- Holds the stay wires that keep one half of a boom's long spray pipe level. It lies along the direction of travel.
- Mates with the outer side of a 40 x 40 mm slotted aluminium post, which may not be drilled. Datum: the post's axis at this height.
- An M6 eye bolt sits 280 mm to each side of the datum and points outwards; two wires leave each eye.
- Pull at each eye: about 65 N outwards and 25 N down in use. Allow 200 N outwards while the wires are tightened.
- A fastener crosses the same side of the post 59 mm above the datum.
- Humid air with fertiliser.
- 240 needed a year.

The arm is a beam held in the middle and pulled at both ends. I use S235 box tube, 25 x 40 x 2 mm and 600 mm long, with the 40 mm side flat on the post. That leaves 20 mm beyond each eye bolt, and 39 mm to the fastener above.

As the post may not be drilled, an M8 U-bolt goes round it and through the arm. Its legs lie 24 mm to each side: half the post plus half the bolt. There the holes weaken the tube most. 200 N × 256 mm over about 1,440 mm³ gives 36 MPa, where S235 yields at 235 MPa, and each eye moves out by only about 0.2 mm, so the tube is stiff as well as strong. A steel plate, 72 x 40 x 5 mm, goes under the U-bolt's nuts: it carries their pull to the tube's 25 mm sides, so that they don't dent its face.

The end holes are 9 mm for M6 eye bolts, because each bolt runs in an 8 mm sleeve that keeps the tube from being crushed. The tube is sawn and drilled straight through, then hot-dip galvanised, as plating would leave most of its inside bare. The zinc drains through the open ends.

The part in FreeCAD (millimetres):

```python
"""Cross arm. The origin is the tube's middle, 32.5 mm outward from the post's axis; x points outward, y along the arm and z up."""

import FreeCAD as App
import Part
from FreeCAD import Vector

CLEAR = {3: 3.4, 4: 4.5, 6: 6.6, 8: 9, 10: 11}
SLEEVE_HOLE = {6: 9, 8: 13}
POST_W = 40
U_BOLT_LEG = POST_W / 2 + 4
ARM_L = 600
ARM_W = 25
ARM_H = 40
ARM_T = 2
ARM_EYE = 280
X = Vector(1, 0, 0)


def rounded_bar(w, h, length, radius):
    """A bar along y, centred on the origin, with its long edges rounded."""
    bar = Part.makeBox(w, length, h, Vector(-w / 2, -length / 2, -h / 2))
    return bar.makeFillet(radius, [e for e in bar.Edges if e.BoundBox.YLength > 1])


def box_tube(w, h, wall, length):
    outer = rounded_bar(w, h, length, 2 * wall)
    inner = rounded_bar(w - 2 * wall, h - 2 * wall, length, wall)
    return outer.cut(inner)


def holes(d, points, start, end):
    """Cylinders along x at points given in (y, z)."""
    return [Part.makeCylinder(d / 2, end - start, Vector(start, y, z), X) for y, z in points]


def pairs(a, b):
    return [(s * a, b) for s in (1, -1)]


arm = box_tube(ARM_W, ARM_H, ARM_T, ARM_L)
arm = arm.cut(holes(CLEAR[8], pairs(U_BOLT_LEG, 0), -ARM_W, ARM_W))
arm = arm.cut(holes(SLEEVE_HOLE[6], pairs(ARM_EYE, 0), -ARM_W, ARM_W))

result = arm
Part.show(result)
```
